- Closes the free end of a vane vacuum pump's cylinder, carries the rotor there, and holds the fan's guard and cowl.
- Datum: shaft axis and cylinder end face. Angles run counter-clockwise from the right, seen from the cylinder.
- Iron cylinder: bore Ø136, centred 8 left of and 6 below the shaft. M8 threads on radius 80 about the bore, at 42.5°, 135°, 235°, 305°.
- Steel rotor: Ø116 face, 0.06 from the plate. Holes Ø10 on radius 24 must share oil.
- At assembly the plate is shifted to set a rotor gap of 0.05, then located for good.
- Journal Ø35; needle bearing 47 × 17, seal 52 × 8.
- Guard ring: inside Ø227.2, M5 screws 16 out at 25°, 145°, 265°.
- Oil union: M10 × 1, 31 out, at −78°.
- Fan begins 46 out.
- Bearing load 1,270 N; oil at 80 °C.
- 3,000 a year.

The plate must expand with the iron cylinder and give the rotor a flat running face, so it is sand-cast iron with its inner face ground.

It is 17 thick. Ø9 holes let it move 0.5 each way round the M8 bolts while the gap is set. Two Ø6 pins at 0° and 180° then hold it. Their holes, drawn here as finished, are drilled and reamed through plate and cylinder together once the gap is set and the bolts are tight; made earlier, they would not line up.

The hub has stepped seats, all bored from outside: Ø46.98 for the bearing, starting 8 from the face, a circlip groove, then Ø52 for the seal, with a shoulder at 35. A Ø3 jet enters at 31, between circlip and seal, so the seal cannot cover it. The hub ends at 43, 3 short of the fan.

A well Ø68 × 4 in the running face covers all the Ø10 holes, which reach radius 29, and joins them. An O-ring groove of 140 inside diameter surrounds the bore.

Three arms, 14 wide and turned to radius 113.6, fill the guard ring and take its screws.

The model, in CadQuery:

```python
"""Fan end plate."""

import cadquery as cq
from math import acos, asin, atan2, cos, degrees, radians, sin, tan

DRAFT, CAST_R = 1, 3
SAND_STOCK = 3
SPOT_D = 20
SPOT_DEPTH = 1.6
DRILL_POINT = 140
TAP_RUN_OUT = 3
PITCH = {4: 0.7, 5: 0.8, 6: 1, 8: 1.25, 10: 1.5}
CLEAR = {4: 4.5, 5: 5.5, 6: 6.6, 8: 9}
OIL_THREAD, OIL_THREAD_L = (10, 1), 10
GROOVE_W = 2.7
GROOVE_DEPTH = 1.5
OFFSET = (-8, -6)  # of the bore from the shaft: 10 in all
BARREL_R = 82
FIN_R = 99
BOLT_R = 80
BOLT_ANGLES = (42.5, 135, 235, 305)
PIN_ANGLES = (0, 180)
BOLT_BOSS_D = 18
PIN_BOSS_D = 14
PIN_SLIP = 6.02
LEAD_IN = (1.5, 0.5)
END_CHAMFER = 1
PLATE_T = 17
HUB_D = 74
HUB_L = 43
BOLT_SEAT = PLATE_T - SPOT_DEPTH
BEARING_W = 17
BEARING_AT = 8
SEAL_D = 52
SEAL_W = 8
SEAL_AT = HUB_L - SEAL_W
BEARING_SEAT, BEARING_CLIP_D, BEARING_CLIP_T, CLIP_PLAY = 46.98, 49.5, 1.75, 0.1  # N6, and a DIN 472 groove
FEED_AT = 31
FEED_BOSS_W = 21
FAN_FEED_FACE = 48
OIL_PORT_DEPTH = 15
JET_D, SLEEVE_HOLE, PLATE_RING = 3, 38, 140
WELL_D, WELL_DEPTH = 68, 4  # joins the roots of the slots: a sinking vane passes its oil to the rising ones with 0.3 bar
CHANNEL_W, CHANNEL_DEPTH, CHANNEL_TO, CHANNEL_ANGLE = 3, 1, 60, 280  # opens into a cell just as it is shut off from the inlet
ARM_FROM, ARM_W, ARM_THREAD_L = 9, 14, 10
HUB_BORE = [(HUB_L, SEAL_D / 2 + LEAD_IN[1]), (HUB_L - END_CHAMFER, SEAL_D / 2), (SEAL_AT, SEAL_D / 2), (SEAL_AT, BEARING_SEAT / 2 + LEAD_IN[1]),
            (SEAL_AT - END_CHAMFER, BEARING_SEAT / 2), (BEARING_AT, BEARING_SEAT / 2), (BEARING_AT, SLEEVE_HOLE / 2), (0, SLEEVE_HOLE / 2)]
COWL_R = 116
COWL_T = 1
COWL_ANGLES = (25, 145, 265)
GUARD_T = 1
GUARD_PLAY = 0.8
GUARD_R = COWL_R - COWL_T - GUARD_PLAY / 2
ARM_R, ARM_CHAMFER = GUARD_R - GUARD_T, 1.5
COIL_R = 103.5
FAN_PIPE_Y = 22
FAN_FEED_ANGLE = degrees(atan2(-COIL_R, FAN_PIPE_Y))
X = cq.Vector(1, 0, 0)
O = cq.Vector(0, 0, 0)


def polar(r, angle):
    return r * cos(radians(angle)), r * sin(radians(angle))


def around(x, r, angle):
    """A point at a radius and an angle about the x axis."""
    return cq.Vector(x, *polar(r, angle))


def drill(at, way, d, depth):
    return cq.Workplane(cq.Plane(origin=at, normal=way)).circle(d / 2).extrude(depth)


def turned(profile):
    """Revolves (length, radius) corners about X."""
    return cq.Workplane("XY").polyline(profile).close().revolve(360, (0, 0, 0), (1, 0, 0))


def stepped_hole(at, way, steps, point=DRILL_POINT):
    """A blind radial hole of (diameter, depth) steps, the last ending in the drill's point."""
    tops = [0, *(depth for _, depth in steps)]
    wall = [corner for top, (d, depth) in zip(tops, steps) for corner in ((top, d / 2), (depth, d / 2))]
    end = (tops[-1] + wall[-1][1] / tan(radians(point / 2)), 0)
    return (
        cq.Workplane(cq.Plane(origin=at, xDir=way, normal=X))
        .polyline([(0, 0), *wall, end]).close()
        .revolve(360, (0, 0, 0), (1, 0, 0))
    )


def core_hole(d, pitch):
    return round(d - pitch + 0.01, 1)


def tap(at, way, d, depth):
    """A blind coarse thread."""
    return stepped_hole(at, way, [(d, depth), (core_hole(d, PITCH[d]), depth + TAP_RUN_OUT * PITCH[d])])


def sector(at, r, start, sweep, amount, taper):
    """A sector of a drafted round boss on the parting plane."""
    top = r - abs(amount) * tan(radians(taper))
    way = around(0, 1, start)
    return (
        cq.Workplane(cq.Plane(origin=(-ARM_FROM, *at), xDir=way, normal=way.cross(X)))
        .polyline([(0, 0), (r, 0), (top, amount), (0, amount)]).close()
        .revolve(sweep, (0, 0, 0), (0, 1, 0))
    )


def web(corners, reach, angles, r, amount, taper):
    """A prism on the parting plane, hollowed by drafted blends at a radius and these angles."""
    body = cq.Workplane("YZ", origin=(-ARM_FROM, 0, 0)).polyline(corners).close().extrude(amount)
    for a in angles:
        body = body.cut(sector(polar(reach, a), r, a, 360, amount, -taper))
    return body


def joined(pieces):
    first, *others = [piece.solids().val() for piece in pieces]
    return cq.Workplane(obj=first.fuse(*others).clean())


def cast_on(body, feature, r=2):
    """Adds a feature to the body, and fillets the edges where the two meet."""
    old = cq.Compound.makeCompound(body.edges().vals() + feature.edges().vals())

    def is_new(edge):
        return old.distance(cq.Vertex.makeVertex(*edge.positionAt(0.5).toTuple())) > 0.001

    return body.union(feature).edges().filter(is_new).fillet(r)


FAN_MOUTH = around(-FEED_AT, FAN_FEED_FACE, FAN_FEED_ANGLE)
FAN_PORT_WAY = around(0, 1, FAN_FEED_ANGLE)


def joint_body(amount, grow=0.2, taper=1.5 * DRAFT):
    """The barrel with its bosses for bolts and pins, raised from the parting plane."""
    barrel = BARREL_R + grow
    reach = barrel + CAST_R
    bosses = []
    for a, d in sorted([(a, BOLT_BOSS_D) for a in BOLT_ANGLES] + [(a, PIN_BOSS_D) for a in PIN_ANGLES]):
        r = d / 2 + grow
        # angle from the boss to the centre of its blend
        turn = degrees(acos((BOLT_R**2 + reach**2 - (r + CAST_R) ** 2) / (2 * BOLT_R * reach)))
        bosses.append((a, r, turn))

    pieces = []
    for (a, r, turn), (next_a, _, next_turn) in zip(bosses, bosses[1:] + bosses[:1]):
        middle = polar(BOLT_R, a)
        x, y = polar(reach, turn)
        spread = degrees(atan2(y, x - BOLT_R))
        for angle in (a - turn, a + turn):
            pieces.append(web([(0, 0), middle, polar(reach, angle)], reach, [angle], CAST_R, amount, taper))
        pieces.append(sector(middle, r, a - spread, 2 * spread, amount, taper))
        pieces.append(sector((0, 0), barrel, a + turn, (next_a - next_turn - a - turn) % 360, amount, taper))
    return joined(pieces).translate((0, *OFFSET))


def hub_body(amount, taper=2 * DRAFT):
    """The round hub with the boss of the oil feed, raised from the parting plane."""
    inset = abs(amount) * tan(radians(taper))
    r, w = HUB_D / 2 - 1.5, (FEED_BOSS_W + 5) / 2
    corner, blend = 4, CAST_R + 1
    shoulder = FAN_FEED_FACE + SAND_STOCK + 0.5 - corner
    reach = r + blend
    turn = degrees(asin((w + blend) / reach))
    neck = polar(reach, turn)[0]

    stem = (
        cq.Workplane("ZX", origin=(-ARM_FROM, neck, 0))
        .polyline([(-w, 0), (w, 0), (w - inset, amount), (inset - w, amount)]).close()
        .extrude(shoulder - neck)
    )
    tip = (
        cq.Workplane("XY", origin=(-ARM_FROM, shoulder, 0))
        .polyline([(0, 0), (0, corner), (amount, corner - inset), (amount, 0)]).close()
        .extrude(w - corner, both=True)
    )
    return joined([
        sector((0, 0), r, turn, 360 - 2 * turn, amount, taper),
        web([(0, 0), polar(reach, -turn), polar(reach, turn)], reach, [-turn, turn], blend, amount, taper),
        stem,
        tip,
        sector((shoulder, w - corner), corner, 0, 90, amount, taper),
        sector((shoulder, corner - w), corner, 270, 90, amount, taper),
    ]).rotate((0, 0, 0), (1, 0, 0), FAN_FEED_ANGLE)


def fan_plate_casting():
    # Parted on the inner face of the three arms that carry the cowl
    reach = ARM_R + SAND_STOCK
    arm = (
        cq.Workplane(cq.Plane(origin=(-ARM_FROM, 0, 0), xDir=(0, 1, 0), normal=(-1, 0, 0)))
        .center(reach / 2 + 10, 0)
        .rect(reach - 20, ARM_W)
        .extrude(ARM_W, taper=2 * DRAFT)
        .edges("not(<X or >X)").fillet(3)
        .faces("<X").edges().fillet(2)
    )
    hub = hub_body(ARM_FROM - HUB_L - SAND_STOCK)
    casting = joint_body(ARM_FROM - PLATE_T).faces("<X").edges().fillet(1.5)
    for a in COWL_ANGLES:
        casting = cast_on(casting, arm.rotate((0, 0, 0), (1, 0, 0), a), 2.5)
    casting = cast_on(casting, hub)
    return casting.union(joint_body(ARM_FROM + SAND_STOCK))


def arm_end():
    """The turned end of the arms as (length, radius) corners, from the chamfer that clears the guard's bend."""
    face = -ARM_FROM - ARM_W
    return [(face - 1, ARM_R - ARM_CHAMFER - 1), (face + ARM_CHAMFER, ARM_R), (1 - ARM_FROM, ARM_R)]


plate = (
    fan_plate_casting()
    .cut(turned([*arm_end(), (0, 2 * ARM_R), (arm_end()[0][0], 2 * ARM_R)]))
    .cut(drill(FAN_MOUTH, FAN_PORT_WAY, SPOT_D, FIN_R))
    .cut(drill(O, X, 2 * COWL_R, SAND_STOCK))
    .cut(drill(X * -HUB_L, -X, 2 * COWL_R, SAND_STOCK))
)

joint = cq.Workplane("YZ", origin=(0, *OFFSET))
bolts = [polar(BOLT_R, a) for a in BOLT_ANGLES]
pins = [polar(BOLT_R, a) for a in PIN_ANGLES]
plate = (
    plate
    .cut(joint.pushPoints(bolts).circle(CLEAR[8] / 2).extrude(-PLATE_T))
    .cut(joint.workplane(offset=-BOLT_SEAT).pushPoints(bolts).circle(SPOT_D / 2).extrude(-HUB_L))
    .cut(joint.pushPoints(pins).circle(PIN_SLIP / 2).extrude(-PLATE_T))
)

# seats of bearing, circlip, seal and O-ring
plate = (
    plate
    .cut(turned([(-HUB_L, 0), *[(-x, r) for x, r in HUB_BORE], (0, 0)]))
    .cut(drill(X * -(BEARING_AT + BEARING_W), -X, BEARING_CLIP_D, BEARING_CLIP_T + CLIP_PLAY))
    .cut(
        cq.Workplane("YZ", origin=(0, *OFFSET))
        .circle(PLATE_RING / 2 + GROOVE_W)
        .circle(PLATE_RING / 2)
        .extrude(-GROOVE_DEPTH)
    )
)

# oil port; the well and the channel that wet the rotor's face
plate = (
    plate
    .cut(stepped_hole(FAN_MOUTH, -FAN_PORT_WAY, [(OIL_THREAD[0], OIL_THREAD_L), (core_hole(*OIL_THREAD), OIL_PORT_DEPTH)]))
    .cut(drill(O, -X, WELL_D, WELL_DEPTH))
    .cut(
        cq.Workplane("YZ")
        .pushPoints([polar(CHANNEL_TO / 2, CHANNEL_ANGLE)])
        .slot2D(CHANNEL_TO + CHANNEL_W, CHANNEL_W, CHANNEL_ANGLE)
        .extrude(-CHANNEL_DEPTH)
    )
    .cut(drill(FAN_MOUTH, -FAN_PORT_WAY, JET_D, FAN_FEED_FACE))
)

for a in COWL_ANGLES:
    plate = plate.cut(tap(around(-ARM_FROM - ARM_W / 2, ARM_R, a), around(0, -1, a), 5, ARM_THREAD_L))

result = plate
```
